Front cross member of a tracked sand crawler. It joins the left and right track units and holds the front of the separator between them.

- Datum: the beam's centre, seen from the front.
- Ends: brackets with seven M2.5 bolts each, in a column at 213.5 mm left and right, 9 mm apart and centred on the datum's height. The bolt heads are 4.8 mm across. The brackets' stop faces are 437.4 mm apart.
- Separator: a pad behind the beam takes two M3 screws, 16.5 mm left and right at the datum's height.
- Cable socket: on the front face, held by one M2.5 bolt 14 mm above the datum. A 3.2 mm cable enters its back from behind, 7 mm to the right of that bolt.
- Worst load: the crawler is lifted by one track, which bends this beam at that end's bolts with about 5.9 N m.
- Sun, 60 °C, blown sand.
- Quantity: two a year.

Lifting by one track bends the beam in its own plane, so a plate on edge is the right section. I use ASA for the sun, 4 mm thick and 64 mm high, which also gives the 54 mm column of bolts 5 mm of edge beyond its outer centres. The weakest section is through the column of bolts: 5.9 N m gives about 3 MPa there, so strength is not a concern.

The beam is routed from sheet in one set-up, because it has two levels: a lip 9 mm high stands 1 mm proud along the top. The lip is 414 mm long and stops short of the end bolts, so that their heads sit flat.

The length of 437 mm leaves 0.2 mm at each bracket. Bolt holes are 2.9 mm and the separator's 3.4 mm. The cable gets a 7 mm hole, which lets it enter at a slant.

The model, in FreeCAD:

```python
"""Front beam. It lies flat on its back face, with the lip up: seen from the front, x is to the right and y is up, both from the datum."""

import FreeCAD as App
import Part
from FreeCAD import Vector

M3_CLEAR = 3.4
BEAM_L, BEAM_H, BEAM_T, LIP_H, LIP_T, LIP_L = 437, 64, 4, 9, 1, 414
BOLT_X = 213.5
BOLT_PITCH = 9
BOLTS = 7
BOLT_CLEAR = 2.9
CENTRE_SCREW_X = 16.5
JUNCTION_Z = 14
PLUG_X = 5.7
FEED_HOLE = 7
BOTH = (-1, 1)

BOLT_ZS = [BOLT_PITCH * (k - (BOLTS - 1) / 2) for k in range(BOLTS)]
BEAM_HOLES = [(s * BOLT_X, z, BOLT_CLEAR) for s in BOTH for z in BOLT_ZS] + [(s * CENTRE_SCREW_X, 0, M3_CLEAR) for s in BOTH]
FRONT_HOLES = [(0, JUNCTION_Z, BOLT_CLEAR), (PLUG_X + 1.3, JUNCTION_Z, FEED_HOLE)]

plate = Part.makeBox(BEAM_L, BEAM_H, BEAM_T, Vector(-BEAM_L / 2, -BEAM_H / 2, 0))
lip = Part.makeBox(LIP_L, LIP_H, LIP_T, Vector(-LIP_L / 2, BEAM_H / 2 - LIP_H, BEAM_T))
plate = plate.fuse(lip).removeSplitter()
for x, y, diameter in BEAM_HOLES + FRONT_HOLES:
    plate = plate.cut(Part.makeCylinder(diameter / 2, BEAM_T, Vector(x, y, 0)))

result = plate
Part.show(result)
```
